A dummy hydraulic cylinder on a model excavator follows the stick as it is posed by hand; this part is its outer tube. It swings on an M4 screw, and the rod's pin moves between 74.8 and 128.2 mm from that screw. The rod carries a piston 5.0 mm in diameter, which sits from 60.7 to 63.7 mm back from the rod's pin and must stay guided all the way. A cap with a 7.1 mm socket, 8 mm deep, is glued over the open end. The boom's sides are 10 mm apart, narrowing to 8.4 mm around the screw, where a nut on each side leaves 4.4 mm. Other stops end the movement, so it carries no load. One per kit, 10,000 a year.

The travel sets the length. With the rod in, the piston's end is 74.8 − 63.7 = 11.1 mm from the screw; with it out, its front is 128.2 − 60.7 = 67.5 mm away. So the full bore starts at 10.7 mm and the mouth is at 68 mm, which leaves 0.4 and 0.5 mm.

I mould it in ABS, parted along its axis. A core this long needs draft, and a drafted bore would guide the piston at one end only. So it is cored small and then drilled straight to 5.2 mm, 0.2 mm over the piston.

The tube is 7 mm outside, which fits the cap's socket with 0.1 mm for glue and leaves a 0.9 mm wall, or 0.7 mm at the flats. The eye is flat, 4 mm thick and 8 mm across, with a 4.3 mm hole. A collar, 7.6 mm across, and two long flats only 0.2 mm deep give it the look of a cylinder.

CAD program (CadQuery, mm):

```python
"""Long barrel, lying on its side: the screw's axis is z, the tube runs along x from it, and y is up on the model."""

import math
import cadquery as cq

BORE = 4.3
BARREL_D, BARREL_BORE = 7, 5.2
BARREL_BASE, BARREL_FLOOR = 8, 9
CORE_D, BORE_END, DRILL_POINT = 4, 10.7, 118
LONG_BARREL = 68
COLLAR_AT, COLLAR_D, COLLAR_W = 13.5, 7.6, 2.5
CAP_L = 9.5
CAP_END = 1.5
PANEL, PANEL_END = 0.2, 4  # the long flat on a barrel's top and underside, and the least that it stays from collar and cap; its round ends stop 4.6 from them
EYE_D = 8
EYE_W = 4


def cylinder_eye(neck, width):
    """The flat eye of a barrel or rod, with its neck along x."""
    eye = cq.Workplane("XY").circle(EYE_D / 2).extrude(EYE_W / 2, both=True)
    return eye.union(cq.Workplane("XY").box(neck, width, EYE_W, centered=(False, True, True)))


length = LONG_BARREL

tube = cq.Workplane("YZ").workplane(offset=BARREL_BASE).circle(BARREL_D / 2).extrude(length - BARREL_BASE)
collar = cq.Workplane("YZ").workplane(offset=COLLAR_AT).circle(COLLAR_D / 2).extrude(COLLAR_W / 2, both=True)

first, last = COLLAR_AT + COLLAR_W / 2 + PANEL_END, length + CAP_END - CAP_L - PANEL_END
panels = (
    cq.Workplane("XY")
    .pushPoints([((first + last) / 2, side * (BARREL_D - PANEL)) for side in (1, -1)])
    .slot2D(last - first + BARREL_D / 2, BARREL_D)
    .extrude(BARREL_D, both=True)
)

point = (BARREL_BORE - CORE_D) / 2 / math.tan(math.radians(DRILL_POINT / 2))
bore = (
    cq.Workplane("XY")
    .polyline([
        (BARREL_FLOOR, 0),
        (length, 0),
        (length, BARREL_BORE / 2),
        (BORE_END, BARREL_BORE / 2),
        (BORE_END - point, CORE_D / 2),
        (BARREL_FLOOR, CORE_D / 2),
    ])
    .close()
    .revolve(360, (0, 0, 0), (1, 0, 0))
)

screw_hole = cq.Workplane("XY").circle(BORE / 2).extrude(EYE_W, both=True)

result = (
    cylinder_eye(BARREL_BASE, BARREL_BORE)
    .union(tube)
    .union(collar)
    .cut(panels)
    .cut(bore)
    .cut(screw_hole)
)
```
